Between the last pinion and each wheel axle of a toy robot's foot sits an idle gear: four a robot, 800,000 a year.

From its own centre, the driving pinion is 8.5 mm away, with 8 teeth. The axle's gear is 14 mm away, with 30 teeth. Both are acetal, module 0.5, 20° pressure angle, profile shift +0.35, and share a face 3.5 mm wide. The idler turns on a fixed acetal post, 3 mm in diameter, between housing faces 3.8 mm apart. One face is a ring round the post; the other is the flat end of a peg, 1.9 mm across and centred 4 mm from the idler's axis.

At worst, one wheel takes the whole foot's 35 mN·m, which puts 4.7 N on a tooth. Speed is about 220 rpm in both directions, in grease, indoors.

The two centre distances settle the tooth count: 2 x 8.5 / 0.5 - 8 = 26, and 2 x 14 / 0.5 - 30 gives 26 as well. A shift of -0.35 cancels the neighbours' +0.35, so both meshes keep their standard distance.

Each tooth is bent one way by the pinion and the other way by the axle's gear. With a form factor of 0.3 the stress is 4.7 / (0.5 x 3.5 x 0.3) = 9 MPa, low enough for nylon. PA6 also differs from the acetal of both gears and the post, which limits wear. On the post, the two tooth loads add up to about 10 N, which over 3 x 3.5 mm is 1 MPa.

The bore is 3.25 mm, and the 3.5 mm width leaves 0.15 mm at each side. The face toward the peg is dished 1.9 mm deep between hub and rim. The dish ends 4.55 mm from the axis and the peg's flat end reaches 4.95 mm, so the rim meets it by 0.4 mm. That leaves a 1.6 mm web and keeps sections similar, so the rim shrinks evenly in the injection mould and stays round. Teeth, dish and bore all draw along the axis.

CAD program (build123d, mm):

```python
"""Idler, about the Z axis. Z = 0 is the seam of the gear housing, so the gear lies from Z = -6.8 to -3.3, with its dish in the upper face."""

import math
from build123d import *

PIN_DRAFT = 0.5
PLAY = 0.25  # on the diameter of moulded pivots
MODULE, SHIFT, BACKLASH = 0.5, 0.35, 0.09
IDLER_Z = 26
GEAR_W = (-6.8, -3.3)
IDLER_POST = 3


def turned(point, about, angle):
    a, du, dv = math.radians(angle), point[0] - about[0], point[1] - about[1]
    return about[0] + du * math.cos(a) - dv * math.sin(a), about[1] + du * math.sin(a) + dv * math.cos(a)


def toward(point, distance, angle):
    return turned((point[0] + distance, point[1]), point, angle)


def outline(corners, grow=0.0):
    """A polygon of (u, v) or (u, v, radius), moved outward by grow."""
    points = [Vector(c[0], c[1]) for c in corners]
    hand = math.copysign(1, sum(a.cross(b).Z for a, b in zip(points, points[1:] + points[:1])))
    ends, edges = [], []
    for k, corner in enumerate(corners):
        before, after = (points[k] - points[k - 1]).normalized(), (points[(k + 1) % len(points)] - points[k]).normalized()
        bend = math.atan2(before.cross(after).Z, before.dot(after))
        out = (before - after).normalized() * math.copysign(1, bend)
        point = points[k] + out * (hand * grow / math.cos(bend / 2))
        if len(corner) > 2 and corner[2]:
            radius = max(corner[2] + grow * math.copysign(1, bend * hand), 0.15)
            run = radius * math.tan(abs(bend) / 2)
            ends.append((point - before * run, point - (before - after).normalized() * (radius / math.cos(bend / 2) - radius), point + after * run))
        else:
            ends.append((point,))
    for this, following in zip(ends, ends[1:] + ends[:1]):
        edges += [Edge.make_three_point_arc(*this)] if len(this) == 3 else []
        edges.append(Edge.make_line(this[-1], following[0]))
    return Wire(edges)


def post(at, d, w0, w1, draft=PIN_DRAFT, edge=0.0):
    """A round boss, pin or hole of diameter d at w0, narrowing toward w1, where its edge may be broken."""
    r1, way = d / 2 - abs(w1 - w0) * math.tan(math.radians(draft)), math.copysign(1, w1 - w0)
    return spun([(0, w0), (d / 2, w0), *([(r1, w1 - way * edge), (r1 - edge, w1)] if edge else [(r1, w1)]), (0, w1)], at)


def spun(profile, at=(0, 0)):
    """A profile of (radius, w) turned about the pull."""
    return Solid.revolve(Face(Plane.XZ * outline(profile)), 360, Axis.Z).moved(Pos(*at))


def teeth(count, shift):
    """An involute gear's outline, 20 degrees, with a tooth on +X."""
    pitch, alpha = MODULE * count / 2, math.radians(20)
    base, tip, root = pitch * math.cos(alpha), pitch + MODULE * (1 + shift - 0.12 * (count < 12)), pitch - MODULE * (1.25 - shift)
    half = (MODULE * (math.pi / 2 + 2 * shift * math.tan(alpha)) - BACKLASH) / (2 * pitch) + math.tan(alpha) - alpha
    angle = lambda r: math.degrees(half - math.tan(math.acos(min(base / r, 1))) + math.acos(min(base / r, 1)))
    radii, edges = (root, (max(base, root) + tip) / 2, tip), []
    for k in range(count):
        at = lambda r, side, tooth=k: toward((0, 0), r, 360 * tooth / count + side * angle(r))
        edges += [Edge.make_three_point_arc(*[at(r, -1) for r in radii]), Edge.make_line(at(tip, -1), at(tip, 1)),
                  Edge.make_three_point_arc(*[at(r, 1) for r in radii[::-1]]), Edge.make_line(at(root, 1), at(root, -1, k + 1))]
    return Face(Wire(edges))


def wheel_of(count, shift, w0, w1):
    return Solid.extrude(Pos(Z=w0) * teeth(count, shift), (0, 0, w1 - w0))


def gear_dish(root_d):
    """Cores a gear out between hub and rim."""
    return spun([(2.6, GEAR_W[1]), (2.7, GEAR_W[0] + 1.6), (root_d / 2 - 1.3, GEAR_W[0] + 1.6), (root_d / 2 - 1.2, GEAR_W[1])])


with BuildPart() as part:
    add(wheel_of(IDLER_Z, -SHIFT, *GEAR_W))
    add([gear_dish(MODULE * (IDLER_Z - 3)), post((0, 0), IDLER_POST + PLAY, -20, 20, 0)], mode=Mode.SUBTRACT)

result = part.part
```
